The head nod and the eyelids of a robot cat are each worked by a link from a slow output shaft. One part on the shaft must pull the link and press a home switch once a turn.

- Shaft: 6 mm across, 4.4 mm over two flats, which run from z 0 to z 3. A gear case lies at z -0.3.
- Link: 2.5 mm thick with a 3.2 mm eye, running from z 3.2 to 5.7. It needs a stroke of 12 mm. A frame at z 5.9 keeps it on.
- Switch lever: beside the shaft from z 1.0 to 4.2, at rest 10.2 mm from the shaft's axis. It can yield 2.0 mm before it is strained. The press must be centred 54° ahead of the link's pull point, anticlockwise seen from the link. The pull point lies along the flats.
- Load: the drive's clutch slips at 0.09 N m.
- No grease near the switch.
- 60,000 a year.

Pulling and switching share one shaft position, so a single acetal moulding does both and their timing can't drift. Acetal slides on the link and the lever without grease.

Half of the 12 mm stroke puts the pin at 6 mm from the axis. The pin is 3 mm across and 2.7 mm long, so it ends flush with the link and the frame does the retaining. At slip, with the link square to the throw, it carries 0.09 / 0.006 = 15 N, 1.45 mm above the disc, which bends it to about 8 MPa. Toward the ends of the stroke the same torque pulls harder: with the link 10° off the throw's line it is 15 / sin 10° = 86 N and 47 MPa, still below acetal's yield at about 65 MPa. At the ends themselves the clutch can't slip and doesn't limit the pull. A head or lid forced there by hand could bend the pin for good from about 120 N at the pin. The head's link pulls 22 mm from the nod axis and the crown is 73 mm from it, so a push of 120 × 22 / 73 = 36 N on the crown is enough, and this has to be tried on samples.

The disc has a radius of 9 mm and is 3 mm thick, the length of the flats. It clears the resting lever by 1.2 mm. A round lobe of 6.5 mm radius reaches out to 12.2 mm at 54° from the pin. It presses the lever close to its full 2.0 mm, and its curve lifts the lever gently from either direction.

The bore is 0.03 mm smaller than the shaft, a light press for assembly, with a lead-in underneath. The flats carry the torque.

The model, in CadQuery:

```python
"""Cam crank."""

import math
import cadquery as cq

PIVOT = 3
TIGHT = 0.03


def polar(r, degrees, at=(0, 0)):
    return at[0] + r * math.cos(math.radians(degrees)), at[1] + r * math.sin(math.radians(degrees))


SHAFT_D = 6
SHAFT_FLATS = 4.4
CRANK_T = 3
THROW = 6
LINK_T = 2.5
CAM_R, CAM_RISE, LOBE_R, LOBE_LEAD = 9, 3.2, 6.5, 54  # LOBE_LEAD: degrees ahead of the crank pin, so that one switch clicks with the head level, and the other is down with the eyes open
LOBE_X = CAM_R + CAM_RISE - LOBE_R


def mouth(d, size):
    """The lead-in chamfer of a bore that opens at z = 0 and runs up from there."""
    return cq.Workplane(obj=cq.Solid.makeCone(d / 2 + size, d / 2 - 0.1, size + 0.1))


def flatted(d, flats, height):
    """A shaft with two flats, which face +y and -y."""
    return (
        cq.Workplane("XY")
        .circle(d / 2)
        .extrude(height)
        .intersect(cq.Workplane("XY").rect(2 * d, flats).extrude(height))
    )


def crank_mouth():
    return mouth(SHAFT_D, size=0.3).intersect(flatted(SHAFT_D + 1, SHAFT_FLATS + 0.4, 1))


pin_l = LINK_T + 0.2

disc = cq.Workplane("XY").circle(CAM_R).extrude(CRANK_T)
lobe = cq.Workplane("XY").center(*polar(LOBE_X, LOBE_LEAD)).circle(LOBE_R).extrude(CRANK_T)
pin = (
    cq.Workplane("XY", origin=(THROW, 0, CRANK_T))
    .circle(PIVOT / 2)
    .extrude(pin_l)
    .faces(">Z")
    .edges()
    .chamfer(0.5)
)

result = (
    disc.union(lobe)
    .union(pin)
    .cut(flatted(SHAFT_D - TIGHT, SHAFT_FLATS - TIGHT, CRANK_T))
    .cut(crank_mouth())
)
```
